A boat's canopy tips up about two pins at its stern. This part joins the canopy's rear wall to one pin, and stops the canopy when it is fully open.

- Datum: the middle of its flat seat on the wall, x up the wall, z outward. Shut, z points aft and 10.2° upward.
- Pin: 6 mm, parallel to y, at x −20.7, z 38.5, between two fixed ears 10.6 mm apart.
- Two M6 screws come through the wall at x 0, y ±14, and stand 6.5 mm proud of the seat.
- Stop: after 95° of opening it must meet an upright web between the ears. The web's face is 3 mm forward of the pin's axis, and its top 10.5 mm below that axis.
- Load: the canopy takes 38 N m to lift, and rests on two such stops 14° past balance.
- Salt water and sun; in plain view.
- 600 a year.

The arm must reach 38 mm out and 21 mm down from a flat seat, and end in an eye with a stop. That is a branching shape in hundreds, so it is investment-cast in 316, then drilled, tapped and polished.

The base is 26 × 44 mm and 6.5 mm thick, which uses the whole length of the screws as thread. The arm is 10 mm wide, leaving 0.3 mm to each ear. It tapers from the base to an eye of 7 mm radius, bored 6.1 mm for the pin.

A heel 6 mm thick stands 6 mm out from the eye. It points aft when the canopy is shut and straight down after 95°, when its flank, 3 mm from the axis, meets the web over 2.5 mm of height. Each stop holds 38 × sin 14° / 2 = 4.6 N m, or about 390 N at 11.8 mm from the pin. At the heel's root that bends the steel to about 31 MPa.

CAD program (FreeCAD, mm):

```python
"""Canopy hinge arm."""

import math
import FreeCAD as App
import Part
from FreeCAD import Vector

SIDES = (1, -1)
RAKE = 0.18  # the rear wall leans forward by this much
REAR_FOOT = (102, 386)
CANOPY_PIN = (62, 398)
CANOPY_SWING = 95
PIN_BORE = 6.1
ARM = 10
EYE_R = 7
HEEL = 3
ARM_BASE, ARM_SCREW_Y = (26, 44, 6.5), 14
HINGE_PLATE_Z = 411
PLATE_T = 3


def rear_x(z):
    return REAR_FOOT[0] + (z - REAR_FOOT[1]) * RAKE


def up(z):
    return App.Placement(Vector(0, 0, z), App.Rotation())


def rear_wall(z):
    """On the canopy's rear wall: z outward, x up."""
    turn = App.Rotation(Vector(RAKE, 0, 1), Vector(0, 1, 0), Vector(-1, 0, RAKE), "ZXY")
    return App.Placement(Vector(rear_x(z), 0, z), turn)


ARM_HOLES = [Vector(0, side * ARM_SCREW_Y, 0) for side in SIDES]
CANOPY_ARM = (rear_wall(HINGE_PLATE_Z) * up(PLATE_T), CANOPY_PIN, CANOPY_SWING)


def arm_eye(seat, pin):
    """The centre of the pin's hole in an arm, in the frame of its seat."""
    return seat.inverse().multVec(Vector(pin[0], 0, pin[1]))


def hinge_arm(seat, pin, swing):
    """The arm stands on z = 0, with x up. Its heel meets the web between the ears when it has swung."""
    (length, width, base), eye = ARM_BASE, arm_eye(seat, pin)
    lean = math.degrees(math.asin(seat.Rotation.multVec(Vector(0, 0, 1)).z))

    foot = Part.makeBox(length, width, base, Vector(-length / 2, -width / 2, 0))
    corners = [e for e in foot.Edges if e.BoundBox.ZLength > base / 2]
    foot = foot.makeFillet(6, corners)

    # the web runs from the foot to the eye, tangent to it on both sides
    y = -ARM / 2
    x0, x1 = 1 - (length - 4) / 2, 1 + (length - 4) / 2
    low_left = Vector(x0, y, base - 2)
    low_right = Vector(x1, y, base - 2)
    high_right = Vector(x1, y, base)

    def tangent_angle(point, side):
        dx, dz = point.x - eye.x, point.z - eye.z
        return math.atan2(dz, dx) + side * math.acos(EYE_R / math.hypot(dx, dz))

    def on_eye(angle):
        return Vector(eye.x + EYE_R * math.cos(angle), y, eye.z + EYE_R * math.sin(angle))

    start = tangent_angle(high_right, 1)
    end = tangent_angle(low_left, -1) + 2 * math.pi
    right, top, left = on_eye(start), on_eye((start + end) / 2), on_eye(end)
    outline = Part.Wire([
        Part.LineSegment(low_left, low_right).toShape(),
        Part.LineSegment(low_right, high_right).toShape(),
        Part.LineSegment(high_right, right).toShape(),
        Part.Arc(right, top, left).toShape(),
        Part.LineSegment(left, low_left).toShape(),
    ])
    web = Part.Face(outline).extrude(Vector(0, ARM, 0))

    heel = Part.makeBox(EYE_R + 6, ARM, 2 * HEEL, Vector(0, -ARM / 2, -HEEL))
    heel.rotate(Vector(0, 0, 0), Vector(0, -1, 0), 180 + lean - swing)
    heel.translate(Vector(eye.x, 0, eye.z))

    arm = foot.multiFuse([web, heel]).removeSplitter()

    bores = [Part.makeCylinder(6 / 2, base + 3, at + Vector(0, 0, -1.5)) for at in ARM_HOLES]  # M6
    bores.append(Part.makeCylinder(PIN_BORE / 2, ARM + 3, Vector(eye.x, -ARM / 2 - 1.5, eye.z), Vector(0, 1, 0)))
    return arm.cut(bores)


result = hinge_arm(*CANOPY_ARM)
Part.show(result)
```
